A robot's leg turns on a vertical servo shaft that the body's tilt shouldn't bend. A bearing piece round the horn supports the body instead. Datum: the shaft axis; y toward the servo's nose.

- Above: a fixed aluminium plate, solid out to 12.4 mm radius and round the two screws, but open for y below -9.2 and in a 9 mm wide slot from there to the horn.
- Two screw heads, 4 mm across and 1.6 high, stand down from the plate at (±8, 7.2).
- Inside: the turning horn, 17 mm in diameter.
- Below: a steel shim, 24 mm outside, turning ±45° with the leg. Shims come from 0.1 to 0.5 mm; 0.3 is nominal.
- Plate and leg are 3 mm apart. Play should be about 0.05 mm.
- Tilt: 0.7 N m in any direction.
- It must not turn with the leg. 200 a year, no upkeep.

Three millimetres less a 0.3 mm shim and 0.05 mm of play leaves 2.65 mm. Sheet doesn't come that exact, so I laser-cut the washer from 3 mm acetal and face it to thickness. Acetal slides on steel without grease.

The ring has a 17.4 mm bore, clear of the horn, and a 12.4 mm outer radius that covers the shim. Where the plate is open the washer is cut away too, with a flat at y = -9.2 and a 9 mm gap. What remains is a C, backed by metal over its whole face.

Two ears with 4.2 mm slots fit over the screw heads and stop it turning, so it needs no fixing of its own. At the shim's rim, 0.7 N m becomes 700 / 12 = 58 N; toward the flat the lever is shorter, and it becomes 700 / 9.2 = 76 N. The servo's shaft answers with an equal lengthwise pull, less the weight above.

The model, in FreeCAD:

```python
"""Thrust washer. Faced to thickness, between the pelvis plate and the shim on the hip yoke: it takes the body's tilt, any way, off the yaw shaft. The heads of the nose screws key it."""

import math

import FreeCAD as App
import Part
from FreeCAD import Vector

T = 1.5  # thickness of the fixed plate
CASE = 11  # from the servo's middle down to the plate's upper face
LEDGE_X = 8
NOSE_Y = 7.2
HORN_FACE = 15.5
HOLD = CASE + T  # from the servo's middle down to the plate's underside
THRUST_R, THRUST_BORE, THRUST_FRONT, THRUST_GAP, THRUST_NOTCH = 12.4, 17.4, -9.2, 9, 4.2
SHIM_T = 0.3
THRUST_PLAY = 0.05
THRUST_T = HORN_FACE - HOLD - SHIM_T - THRUST_PLAY


def corners(level, middle=0):
    """The two screw holes at one end of a servo."""
    return [(middle - LEDGE_X, level), (middle + LEDGE_X, level)]


def disc(radius, height):
    """A cylinder on the origin, its seam towards the gap at -y."""
    return Part.makeCylinder(radius, height).rotated(Vector(0, 0, 0), Vector(0, 0, 1), -90)


def finger(x, y, radius, height):
    """A bar from the origin to a round end about (x, y)."""
    length = math.hypot(x, y)
    a, b = Vector(0, -radius, 0), Vector(length, -radius, 0)
    c, d = Vector(length, radius, 0), Vector(0, radius, 0)
    wire = Part.Wire([
        Part.LineSegment(a, b).toShape(),
        Part.Arc(b, Vector(length + radius, 0, 0), c).toShape(),
        Part.LineSegment(c, d).toShape(),
        Part.LineSegment(d, a).toShape(),
    ])
    bar = Part.Face(wire).extrude(Vector(0, 0, height))
    return bar.rotated(Vector(0, 0, 0), Vector(0, 0, 1), math.degrees(math.atan2(y, x)))


thickness = THRUST_T

washer = disc(THRUST_R, thickness)
for x, y in corners(NOSE_Y):
    washer = washer.fuse(finger(x, y, THRUST_NOTCH / 2 + 2, thickness))
washer = washer.cut(disc(THRUST_BORE / 2, thickness))
for x, y in corners(NOSE_Y):
    washer = washer.cut(finger(x, y, THRUST_NOTCH / 2, thickness))
washer = washer.cut(Part.makeBox(2 * THRUST_R, THRUST_R, thickness, Vector(-THRUST_R, THRUST_FRONT - THRUST_R, 0)))
washer = washer.cut(Part.makeBox(THRUST_GAP, THRUST_R, thickness, Vector(-THRUST_GAP / 2, -THRUST_R, 0)))

result = washer.removeSplitter()
Part.show(result)
```
